This is the ground frame of a robot floor mop, 20,000 a year, working just above wet floors; sizes are in mm from the floor under its middle, nose toward −y. Every 120° it carries a gearbox in three grommets (bore 5.2, height 6) centred at (−34, −104.2, 42.5), (13, −70.3, 44.6) and (44, −133.7, 40.7), whose shaft passes down at (0, −102.9) inside a disc's splash ring, 34 inside, with its top at z 17 to 19; 2.9 screws at (0, −147) and (±20, 103), also every 120°, hold the top shell at z 68 where y is positive and z 85 elsewhere, and share a 65 N lift. It also takes a battery of 75.5 x 69.5 x 19.3 from below at (0, 5), a circuit board at z 63 on screws at (±32, 37), (−54, 86) and (10, 86), and a 2 thick side band standing at z 35.4, 171 out at the corners and 124 at the flanks.

A cover of 82 x 94 x 2.3 shuts the battery in from below, on screws at (0, 46.5) and (0, −36.5). A pump 21 in diameter lies along x from −76 to −32 at y −52.5, z 48, under a strap with screws at (−50, −68.5) and (−50, −36.5). Its rubber inlet elbow, 8 across, stands at (−10, −56), and a splitter at (0, 0, 51.5) shares its water among nozzles at (0, −68.7, 26) and every 120° from there. Also every 120° come three distance sensors at z 43, on screws at (±111, 95) and (0, 106), and a step sensor on a screw at (13, −157.9, 52.1). An M8 charging socket sits at (−67.7, −113.6, 43.4), a drain spout 5.6 across comes down from above to (20, −48, 57.5), and the circuit board's sounder needs a way out below (−14, 77).

So many seats at fixed places call for one moulding, and 20,000 a year pays for its mould. I use ABS with a 2.3 mm floor.

Each grommet sits on a 7 mm post with a 5.2 mm spigot, and a 1.1 mm gusset stiffens the post without a thick root. The screws to the top shell run up hollow wells, 7 mm in bore, so 9.5 mm screws reach seats at z 68 and 85 and the walls stay thin. Shared evenly, the 65 N lift is only 7 N a screw.

The battery bay is 76 x 70 mm, 0.25 mm clear a side, and opens downward. Round each shaft a collar with a 25 mm bore reaches down to z 16.3, inside the disc's splash ring, so thrown water has no straight way in. A lip 3 mm high stands about 0.2 mm inside the band's wall and locates it. All posts are upright and drafted by 0.6° for a straight pull.

The part in CadQuery (millimetres):

```python
"""Chassis."""

import math
from math import cos, radians, sin, tan
import cadquery as cq

TIP, TIP_R, FLANK, FLANK_R, CREASE_R = 171, 72, 124, 750, 14
BASE_Z = 20
BAND_Z = 35.4
TUCK = 3.6
BASE_R = 3.5
WALL = 2.3
THIN = 2
RIB = 1.4
DRAFT = 0.6
FLOOR_Z = BASE_Z + WALL
THIRDS = (0, 120, 240)
INLET = (-10, -56)
SPIGOT_Z = 57.8
DISC_CIRCLE = 102
DISC_TILT = 3.5  # each pad bears on its outer half, also when disc and mounts give, and so drives
DISC_Z = 5
PAD_D, PAD_T, HOOK_T = 133, 6, 1  # deep pile: sunk in by 2, it bears 33 in from its edge, and the rim stays 2.3 off the floor
PAD_Z = DISC_Z - HOOK_T - PAD_T
FLAP_ALONG = 65
JACK_Z = 43.4
PILOT, BOSS, CLEAR = 2.3, 6.4, 3.2
SMALL_PILOT = 1.8
SMALL_BOSS = 4.8
TOWER_CORNER, TOWER_FLANK, TOWER_ALONG, TOWER_LOW, TOWER_HIGH, TOWER_BORE = 147, 103, 20, 68, 85, 7  # the nine screw wells
LIP_INSET, LIP_H = 2.15, 3  # the chassis' lip behind the band
COLLAR_Z = 14.5
EARS = [(-34, 0, 90), (13, 34, 0), (44, -29.5, 190)]
EAR_Z = 36.5
GROMMET = (5.2, 7, 10, 6)
TROUGH_R = 34
TROUGH_Z = 10.5
COLLAR_BORE, COLLAR_LOW = 25, 16.3  # the chassis' collar inside the disc's guard ring
BAY, BAY_Y, BAY_Z, COVER, COVER_SCREW_Y = (76, 70), 5, 44.4, (82, 94), 41.5
HATCH, HATCH_AT, KERB_Z = (20, 12), (0, 27), 55  # the pack's lead leaves the bay through a chimney, whose rim lies above the water lines
PUMP_Y = -52.5
PUMP_Z = 48
PUMP_D = 21
PORT = 3.5
SADDLES = (-70, -38)
STRAP_X = -50
STRAP_Z = 45
STRAP_SPAN = 32
LINE_Z = PUMP_Z + PORT
NOZZLE_Z = 26
ELBOW = (*INLET, PUMP_Z - PORT)
ELBOW_D = 8
ELBOW_FOOT = 3.2
ELBOW_TOP = SPIGOT_Z - 0.8
DUCT_BORE, DRAIN, SOUNDER = 7, (20, -48, 60.5), (-14, 77, 59)  # open ducts to the floor, for spilt water and for sound
FORKS, FORK_Z, FORK_SLOT = [(-67, -80), (-67, 8), (67, -12)], 76, (2.4, 12)  # they hold the long leads off the drives
PCB = 1.6
MAIN_Z = 63
MAIN_SCREWS = [(-32, 37), (32, 37), (-54, 86), (10, 86)]
SENSOR_Z = 43
SENSOR_PEG = (0, -9)
SENSORS = [(-111, 95), (0, 106), (111, 95)]  # three eyes look square out of each flank; at 25 degrees to each side their fields meet 110 ahead of it
DROP_OUT, DROP_Z, DROP_TILT = 159, 57, 45  # a step sensor in each corner looks down through the band, at the floor 45 beyond the disc
WING_AT = (3.5, -2)
WING_SCREW = 13
WING_PEG = 19
JACK_INSET = 5.8


def plan(tip, tip_r, flank, flank_r, crease_r, z):
    """The rounded triangle: three corner arcs, three flank arcs and six soft creases."""
    out = cq.Vector(cos(radians(30)), -sin(radians(30)), 0)
    a, b, ra, rb = cq.Vector(0, tip_r - tip, 0), out * (flank - flank_r), tip_r - crease_r, flank_r - crease_r
    way, span = (a - b).normalized(), (a - b).Length
    along = (rb * rb - ra * ra + span * span) / (2 * span)
    c = b + way * along + cq.Vector(way.y, -way.x, 0) * math.sqrt(rb * rb - along * along)
    u, v = (c - a).normalized(), (c - b).normalized()
    right = [c + w * crease_r for w in (u, (u + v).normalized(), v)]
    left = [cq.Vector(-p.x, p.y, 0) for p in right]
    turned = [cq.Vector(*spun(p.toTuple(), 120)) for p in left]
    arcs = [(left[0], cq.Vector(0, -tip, 0), right[0]), right, (right[2], out * flank, turned[2]), turned[::-1]]
    return cq.Wire.assembleEdges(
        [cq.Edge.makeThreePointArc(*[cq.Vector(*spun((p.x, p.y, z), turn)) for p in arc]) for turn in THIRDS for arc in arcs]
    )


def within(ring, inset):
    return [size - inset for size in ring]


def side(inset, z):
    return plan(*within((TIP, TIP_R, FLANK, FLANK_R, CREASE_R), inset), z)


def side_body(*rows):
    """A body through rows (z, inset) of the side outline."""
    return cq.Solid.makeLoft([side(inset, z) for z, inset in rows], True)


def tapered(size, at, radius, *rows):
    """A drafted body through rows (z, inset) of a rounded rectangle."""
    w, h = size
    sections = [
        cq.Sketch().rect(w - 2 * inset, h - 2 * inset).vertices().fillet(radius - inset).moved(cq.Location(cq.Vector(*at, z)))
        for z, inset in rows
    ]
    return cq.Workplane().placeSketch(*sections).loft(ruled=True).val()


def post(d, root, end, at=(0, 0)):
    """A round post or core pin, d across at its free end and drafted toward its root."""
    height = abs(end - root)
    return cq.Solid.makeCone(d / 2 + height * tan(radians(DRAFT)), d / 2, height, cq.Vector(*at, root), cq.Vector(0, 0, end - root))


def bore(d, z0, z1, at=(0, 0)):
    return cq.Solid.makeCylinder(d / 2, z1 - z0, cq.Vector(*at, z0))


def pilot(d, mouth, floor, at=(0, 0)):
    """A cored hole for a tapping screw: d across 4 under its mouth, and drafted."""
    way = math.copysign(1, mouth - floor)
    return post(d - 2 * (abs(mouth - floor) - 4) * tan(radians(DRAFT)), mouth + way, floor, at)


def cross_bore(d, x0, x1, y, z):
    return cq.Solid.makeCylinder(d / 2, x1 - x0, cq.Vector(x0, y, z), cq.Vector(1, 0, 0))


def web(w, h, root, end, at=(0, 0), turn=0):
    """A drafted rib, w by h at its free end."""
    grow = 2 * abs(end - root) * tan(radians(DRAFT))
    (z0, g0), (z1, g1) = sorted([(root, grow), (end, 0)])
    rib = (
        cq.Workplane(origin=(0, 0, z0))
        .rect(w + g0, h + g0)
        .workplane(offset=z1 - z0)
        .rect(w + g1, h + g1)
        .loft(ruled=True)
    )
    return rib.val().moved(cq.Location((*at, 0), (0, 0, turn)))


def spun(point, angle):
    x, y = point[:2]
    return (x * cos(radians(angle)) - y * sin(radians(angle)), x * sin(radians(angle)) + y * cos(radians(angle)), *point[2:])


def thrice(points):
    return [spun(p, turn) for turn in THIRDS for p in points]


def group(shapes):
    return cq.Workplane().newObject(shapes)


def hollows(grow=0):
    """What the chassis' underside rises into: screw wells, the tall posts of boards, the battery bay and its cover's rebate."""
    wells = [post(TOWER_BORE + 1.7 * grow, BASE_Z - 1 + grow * 1.1, z - THIN + grow, (x, y)) for x, y, z in TOWERS]
    wells += [post(BOSS - 1.5 + 1.7 * grow, BASE_Z - 1 + grow * 1.1, MAIN_Z - 13 + grow, at) for at in MAIN_SCREWS[2:]]
    wells += [post(BOSS - 1.5 + 1.7 * grow, BASE_Z - 1 + grow * 1.1, WING_Z - 11 + grow, spot(wing, WING_SCREW)[:2]) for wing in WINGS]
    bay = tapered(BAY, (0, BAY_Y), 3, (BASE_Z + 1, -grow - 0.3), (BAY_Z + grow, -grow))
    rebate = tapered(COVER, (0, BAY_Y), 5, (BASE_Z - 1 + grow * 1.1, -grow - 0.25), (FLOOR_Z + grow * 1.1, -grow - 0.2))
    return [*wells, bay, rebate]


def turned_by(turn):
    return cq.Location((0, 0, 0), (0, 0, turn))


def on_flank(along, turn=0):
    """A frame on the widest line of a flank, +y outward."""
    swing = math.degrees(math.asin(along / FLANK_R))
    return turned_by(turn) * cq.Location((0, FLANK - FLANK_R, 0), (0, 0, swing)) * cq.Location((0, FLANK_R, 0))


def spot(place, x=0, y=0, z=0):
    return (place * cq.Location((x, y, z))).toTuple()[0]


DRIVE_Z = PAD_D / 2 * sin(radians(DISC_TILT)) - PAD_Z * cos(radians(DISC_TILT))
DRIVES = [turned_by(turn) * cq.Location((0, -DISC_CIRCLE, DRIVE_Z), (DISC_TILT, 0, 0)) for turn in THIRDS]
MOUNTS = [spot(drive, x, y, EAR_Z) for drive in DRIVES for x, y, _ in EARS]
MOUNT_TURNS = [turn + ear_turn for turn in THIRDS for _, _, ear_turn in EARS]
AXLES = [spot(drive, 0, 0, COLLAR_Z)[:2] for drive in DRIVES]
NOZZLES = [spot(drive, 0, TROUGH_R, TROUGH_Z)[:2] for drive in DRIVES]
TOWERS = [(x, y, TOWER_LOW if y > 0 else TOWER_HIGH) for x, y in thrice([(0, -TOWER_CORNER), (TOWER_ALONG, TOWER_FLANK), (-TOWER_ALONG, TOWER_FLANK)])]
COVER_SCREWS = [(0, BAY_Y + way * COVER_SCREW_Y) for way in (1, -1)]
STRAP_SCREWS = [(STRAP_X, PUMP_Y + way * STRAP_SPAN / 2) for way in (1, -1)]
EYES = [turned_by(turn) * cq.Location((*at, SENSOR_Z), (0, 0, 180)) for turn in THIRDS for at in SENSORS]
DROPS = [turned_by(turn) * cq.Location((0, -DROP_OUT, DROP_Z), (-DROP_TILT, 0, 0)) for turn in THIRDS]  # they look along -z
WING_FRAME = cq.Location((0, *WING_AT), (DROP_TILT, 0, 0))
WINGS = [drop * WING_FRAME for drop in DROPS]
WING_Z = spot(WINGS[0])[2] - THIN / 2
FLAP_FLANK = on_flank(FLAP_ALONG, 120)
JACK = FLAP_FLANK * cq.Location((0, -JACK_INSET, JACK_Z), (-90, 0, 0))

ground = BASE_Z + 1

# tray, with the lip that locates the band
chassis = (
    cq.Workplane(obj=side_body((BASE_Z, TUCK), (BAND_Z, 0)))
    .faces("<Z")
    .edges()
    .fillet(BASE_R)
    .union(side_body((BAND_Z - 1, LIP_INSET), (BAND_Z + LIP_H, LIP_INSET + 0.2)))
    .cut(side_body((FLOOR_Z, TUCK + WALL - 0.4), (BAND_Z - 6.4, LIP_INSET + RIB + 0.15), (BAND_Z + LIP_H + 1, LIP_INSET + RIB)))
)

# screw wells, battery bay and the collars round the shafts
chassis = (
    chassis.union(group(hollows(THIN)))
    .union(group([post(TOWER_BORE + 2.6, z - 1, z + 1.5, (x, y)) for x, y, z in TOWERS]))
    .union(group([post(COLLAR_BORE + 3.6, ground, z, at) for at in AXLES for z in (COLLAR_LOW, FLOOR_Z + 1.2)]))
)

# drive seats: a gusseted post and a spigot for each grommet
chassis = (
    chassis.union(group([post(BOSS + 0.6, ground, z - GROMMET[3] / 2, (x, y)) for x, y, z in MOUNTS]))
    .union(group([post(GROMMET[0], z - GROMMET[3] / 2 - 1, z + GROMMET[3] / 2 - 0.3, (x, y)) for x, y, z in MOUNTS]))
    .union(group([web(11, RIB - 0.3, ground, z - 9, (x, y), turn) for (x, y, z), turn in zip(MOUNTS, MOUNT_TURNS)]))
)

# posts for boards, sensors, cover, pump and water lines
chassis = (
    chassis.union(group([post(BOSS, z, MAIN_Z, at) for at, z in zip(MAIN_SCREWS, (BAY_Z + 1, BAY_Z + 1, MAIN_Z - 12, MAIN_Z - 12))]))
    .union(group([post(BOSS, FLOOR_Z + 1, FLOOR_Z + 10.5, at) for at in COVER_SCREWS] + [post(BOSS, ground, STRAP_Z, at) for at in STRAP_SCREWS]))
    .union(group([post(SMALL_BOSS, ground, SENSOR_Z, spot(eye)[:2]) for eye in EYES]))
)
for turn, wing in zip(THIRDS, WINGS):
    boss, rib, peg = (spot(wing, x)[:2] for x in (WING_SCREW, (WING_SCREW + WING_PEG) / 2 + 1.5, WING_PEG))
    chassis = chassis.union(
        group(
            [
                post(SMALL_BOSS, WING_Z - 10, WING_Z, boss),
                web(WING_PEG - WING_SCREW, THIN, ground, WING_Z, rib, turn),
                post(SMALL_PILOT, WING_Z - 1, WING_Z + THIN, peg),
            ]
        )
    )
chassis = (
    chassis.union(
        group(
            [
                post(d, z0, z1, spot(eye, *SENSOR_PEG)[:2])
                for eye in EYES
                for d, z0, z1 in ((3.2, ground, SENSOR_Z), (1.8, SENSOR_Z - 1, SENSOR_Z + PCB - 0.2))
            ]
        )
    )
    .union(group([post(8, ground, NOZZLE_Z, at) for at in NOZZLES] + [post(BOSS, BAY_Z + 1, LINE_Z - 2.2)]))
    .union(group([web(RIB, PUMP_D - 2, ground, PUMP_Z - 6, (x, PUMP_Y)).cut(cross_bore(PUMP_D, x - 2, x + 2, PUMP_Y, PUMP_Z)) for x in SADDLES]))
    .union(group([web(21, THIN - 0.1, ground, JACK_Z + 6, (0, -JACK_INSET - THIN / 2)).moved(FLAP_FLANK)]))
    .union(group([web(RIB, 8, ground, JACK_Z + 5, (way * 9.6, -JACK_INSET - 5)).moved(FLAP_FLANK) for way in (1, -1)]))
)

# ducts, the elbow's cradle, the chimney on the bay and the forks for the leads
chassis = (
    chassis.union(group([post(DUCT_BORE + 3.4, ground, z, (x, y)) for x, y, z in (DRAIN, SOUNDER)] + [post(ELBOW_D + 3.2, ground, ELBOW_TOP, INLET)]))
    .union(group([tapered(HATCH, HATCH_AT, 2, (BAY_Z + 1, -RIB - 0.3), (KERB_Z, -RIB - 0.15))]))
    .union(group([web(8, 2.1, ground, FORK_Z, at).cut(web(FORK_SLOT[0], 5, FORK_Z + 1, FORK_Z - FORK_SLOT[1], at)) for at in FORKS]))
)

# hollows, holes and windows
pilots = [pilot(PILOT, z + GROMMET[3] / 2, FLOOR_Z, (x, y)) for x, y, z in MOUNTS] + [pilot(PILOT, STRAP_Z, FLOOR_Z, at) for at in STRAP_SCREWS]
pilots += [pilot(PILOT, MAIN_Z, z, at) for at, z in zip(MAIN_SCREWS, (BAY_Z + THIN, BAY_Z + THIN, MAIN_Z - 11, MAIN_Z - 11))]
pilots += [pilot(PILOT, FLOOR_Z, FLOOR_Z + 8.7, at) for at in COVER_SCREWS] + [bore(3, BAY_Z + 1.2, LINE_Z)]
pilots += [pilot(SMALL_PILOT, SENSOR_Z, FLOOR_Z + 4, spot(eye)[:2]) for eye in EYES]
pilots += [pilot(SMALL_PILOT, WING_Z, WING_Z - 9, spot(wing, WING_SCREW)[:2]) for wing in WINGS]
drains = [(INLET[0] - 12, PUMP_Y), *thrice([(-45, -85)])]
chassis = (
    chassis.cut(group(hollows()))
    .cut(group([post(COLLAR_BORE, z, ground, at) for at in AXLES for z in (COLLAR_LOW - 1, FLOOR_Z + 2)]))
    .cut(group([bore(d, z0, z + 2, (x, y)) for x, y, z in TOWERS for d, z0 in ((CLEAR, z - 3), (BOSS + 0.4, z))]))
    .cut(group(pilots))
    .cut(group([post(DUCT_BORE, BASE_Z - 1, z + 1, (x, y)) for x, y, z in (DRAIN, SOUNDER)] + [post(5.4, ELBOW[2], FLOOR_Z, INLET)]))
    .cut(
        group(
            [
                post(ELBOW_D + 0.1, ELBOW_TOP + 1, ELBOW[2] - ELBOW_FOOT, INLET),
                web(8, 5.8, ELBOW_TOP + 1, ELBOW[2] - ELBOW_FOOT, (INLET[0] - 4, INLET[1])),
            ]
        )
    )
    .cut(group([bore(4, BASE_Z - 1, NOZZLE_Z + 1, at) for at in NOZZLES] + [bore(3, BASE_Z - 1, FLOOR_Z + 1, at) for at in drains]))
    .cut(group([tapered(HATCH, HATCH_AT, 2, (BAY_Z - 1, 0), (KERB_Z + 1, -0.14))]))
)

# the charging socket drops into this slot
slot = (
    cq.Workplane(cq.Plane(JACK))
    .workplane(offset=0.6)
    .moveTo(-4.1, 0)
    .lineTo(-4.3, -8)
    .lineTo(4.3, -8)
    .lineTo(4.1, 0)
    .threePointArc((0, 4.1), (-4.1, 0))
    .close()
    .extrude(-THIN - 1.2)
)

result = chassis.cut(slot)
```
